Needed: the floor of a small robot trolley, which carries its battery and drive on top and two castors below. Positions (x right, y to the rear) are from the trolley's middle.

- It rests on two 28 mm pipes at x ±138, with M4 screws at y ±215.
- Castors underneath at (±60, -178), four M5 screws each on a 46 mm square, up to 310 N each, at a wheel that swivels 24 mm off centre.
- Motor bracket: M5 at x 104, y 220 and 264.
- Battery, 236 x 240 mm and 5.7 kg, centred at (-18, 0). Its guide rails take M4 at x -98 and 62, y ±132.5.
- M4 for the battery's socket at (112, ±32), a junction box at (-85, 170) and (45, 170), and a fuse at (96, 135) and (96, 189).
- Side panels stand at x ±152. An axle begins at y -240 in front, a chain wheel at y 309 behind.
- Nuts underneath can't be reached once it is fitted.
- The robot is short of mass to spare. 30 a year.

With no room for nuts, the plate itself has to hold the threads, and that sets its thickness. Six millimetres of 5052 gives the castors' M5 screws a full diameter of thread. The outline and holes are laser-cut, then the threads are drilled out and tapped.

The plate is 300 x 516 mm, from y -236 to 280, between the front axle and the chain wheel.

The castors load it hardest. Each stands 78 mm inside its pipe, and its wheel can swing 24 mm further in, so the moment is 310 x 102 = 31,600 N mm. Between the front edge and the windows 131 mm of plate is left, or 121 after two M5 holes. Its modulus is 121 x 6² / 6 = 726 mm³, and the stress 44 MPa, far below yield.

That leaves metal to remove where only the battery lies. Two windows of 94 x 210 mm save about 0.6 kg, and the battery covers them by 15 mm or more all round. Their 12 mm corner radii keep the stress down.

The model, in CadQuery:

```python
"""Floor."""

import math
import cadquery as cq

SIDES = (-1, 1)
CLEAR = {2: 2.4, 2.5: 2.9, 3: 3.4, 4: 4.5, 5: 5.5, 6: 6.6, 8: 9}  # ISO 273 medium clearance holes
PIPE = 28
FRAME_X = 138
FLOOR_SCREW_Y = 215
FLOOR_T = 6
FLOOR_Y = (-236, 280)
CASTOR_X = 60
CASTOR_Y = -178
CASTOR_HOLES = 46
AXLE_Y = (-250, 340)
AXLE_Z = 106
DRIVE_SPAN = 104.1
MOTOR_X = 70
MOTOR_Z = 142
DRIVE_ANGLE = 180 - math.degrees(math.asin((MOTOR_Z - AXLE_Z) / DRIVE_SPAN))
MOTOR_Y = AXLE_Y[1] + DRIVE_SPAN * math.cos(math.radians(DRIVE_ANGLE))
BRACKET_SCREWS = [(34, -22), (34, 22)]
BATTERY, BATTERY_AT = (236, 240, 70), (-18, 0)  # it slides out to the left
FLOOR_WINDOW, FLOOR_WINDOW_X = (94, 210), 55  # two lighten the floor, and the battery covers both
BATTERY_RAIL_SCREW = (80, 12)
DOCK_X, DOCK_HOLES = BATTERY_AT[0] + BATTERY[0] / 2, 64
FUSE_AT = (96, 162)
FUSE_HOLES = 54
JUNCTION_AT = (-20, 170)
JUNCTION_HOLES = 130


def grid(dx, dy, middle=(0, 0)):
    return [(middle[0] + s * dx / 2, middle[1] + t * dy / 2) for s in SIDES for t in SIDES]


def pins(d, spots):
    """Round cutters through the floor."""
    return cq.Workplane("XY").pushPoints(spots).circle(d / 2).extrude(FLOOR_T)


def block(size, spots, r):
    return cq.Workplane("XY").pushPoints(spots).rect(*size).extrude(FLOOR_T).edges("|Z").fillet(r)


FLOOR_SCREWS = grid(2 * FRAME_X, 2 * FLOOR_SCREW_Y)
CASTORS = [(s * CASTOR_X, CASTOR_Y) for s in SIDES]
CASTOR_SCREWS = [grid(CASTOR_HOLES, CASTOR_HOLES, middle) for middle in CASTORS]
MOTOR_FOOT_SCREWS = [(MOTOR_X + x, MOTOR_Y + y) for x, y in BRACKET_SCREWS]
BATTERY_RAIL_SCREWS = grid(2 * BATTERY_RAIL_SCREW[0], BATTERY[1] + 1 + 2 * BATTERY_RAIL_SCREW[1], BATTERY_AT)
DOCK_SCREWS = [(DOCK_X + 12, BATTERY_AT[1] + s * DOCK_HOLES / 2) for s in SIDES]
JUNCTION_SCREWS = [(JUNCTION_AT[0] + s * JUNCTION_HOLES / 2, JUNCTION_AT[1]) for s in SIDES]
FUSE_SCREWS = [(FUSE_AT[0], FUSE_AT[1] + s * FUSE_HOLES / 2) for s in SIDES]

result = (
    block((2 * FRAME_X + PIPE - 4, FLOOR_Y[1] - FLOOR_Y[0]), [(0, sum(FLOOR_Y) / 2)], 4)
    .cut(pins(CLEAR[4], FLOOR_SCREWS))
    .cut(pins(5, CASTOR_SCREWS[0] + CASTOR_SCREWS[1] + MOTOR_FOOT_SCREWS))
    .cut(pins(4, BATTERY_RAIL_SCREWS + DOCK_SCREWS + JUNCTION_SCREWS + FUSE_SCREWS))
    .cut(block(FLOOR_WINDOW, [(BATTERY_AT[0] + s * FLOOR_WINDOW_X, BATTERY_AT[1]) for s in SIDES], 12))
)
```
